This toothed member lies along the 1,750 mm second section of a wall printer's track, and a pinion on the trolley (module 1.5, 20 teeth, 20° pressure angle) pulls against it with up to 360 N. Taking the joint with the first section as datum, it rests in seats 1 mm deep on three cross members at 20, 875 and 1,730 mm, each with an M6 nut 13 mm behind the pitch line; the pinion's teeth reach from 2 to 17 mm above the cross members, the lowest part of the trolley over it passes at 22 mm, and the first section's teeth end at the joint in the middle of a gap. The yearly need is 300, for dry indoor use without regular greasing.

The pinion must cross the joint without a jolt, so this rack also ends in mid-gap. Its 371 teeth at 4.712 mm make 1,748.3 mm, just short of the section's end.

Width is settled by the 855 mm between supports. The teeth push the bar aside with 360 × tan 20° = 131 N. A bar 25 mm wide and 16 mm high bends 0.6 mm, while one 16 mm wide would bend 3.0 mm, and the teeth engage by only 3 mm.

With 1 mm in the seats, 13 mm of the pinion's face is in mesh. Low screw heads then still pass under the trolley.

The material is C45 flat bar, bought stress-relieved because teeth cut along one edge would otherwise let it bow. It is sawn, toothed, milled to mid-gap at the joint end, where a saw is too coarse for the pitch, drilled 6.6 mm at the three supports and blackened. Each tooth is 0.15 mm thin for backlash.

The model, in FreeCAD:

```python
"""Extension rack. x runs from the joint, y = 0 is the pitch line, and z = 0 is the seats' floor, 1 mm below the tops of the cross members."""

import math
import FreeCAD as App
import Part
from FreeCAD import Vector

CLEAR = {3: 3.4, 4: 4.5, 5: 5.5, 6: 6.6, 8: 9}
PROFILE = 40
HALF = PROFILE / 2
EXTENSION_L = 1750
EXTENSION_RUNGS = (HALF, EXTENSION_L / 2, EXTENSION_L - HALF)
MODULE = 1.5
PRESSURE_ANGLE = 20
BACKLASH = 0.15
TOOTH_PITCH = math.pi * MODULE
RACK_W, RACK_H, RACK_SCREW_Y = 25, 16, -13  # wide enough to stay in mesh between the rungs
EXTENSION_RACK_TEETH = 371

teeth = EXTENSION_RACK_TEETH
holes = [Part.makeCylinder(CLEAR[6] / 2, RACK_H, Vector(x, RACK_SCREW_Y, 0)) for x in EXTENSION_RUNGS]

slope, half = math.tan(math.radians(PRESSURE_ANGLE)), TOOTH_PITCH / 4 - BACKLASH / 2
root, tip, length = -1.25 * MODULE, MODULE, teeth * TOOTH_PITCH
tooth = [(-half + root * slope, root), (-half + tip * slope, tip), (half - tip * slope, tip), (half - root * slope, root)]
edge = [((k + 0.5) * TOOTH_PITCH + x, y) for k in range(teeth) for x, y in tooth]
points = [(0, tip - RACK_W), (length, tip - RACK_W), (length, root), *edge[::-1], (0, root)]
outline = Part.makePolygon([Vector(x, y, 0) for x, y in points + points[:1]])
rack = Part.Face(outline).extrude(Vector(0, 0, RACK_H))

result = rack.cut(holes)
Part.show(result)
```
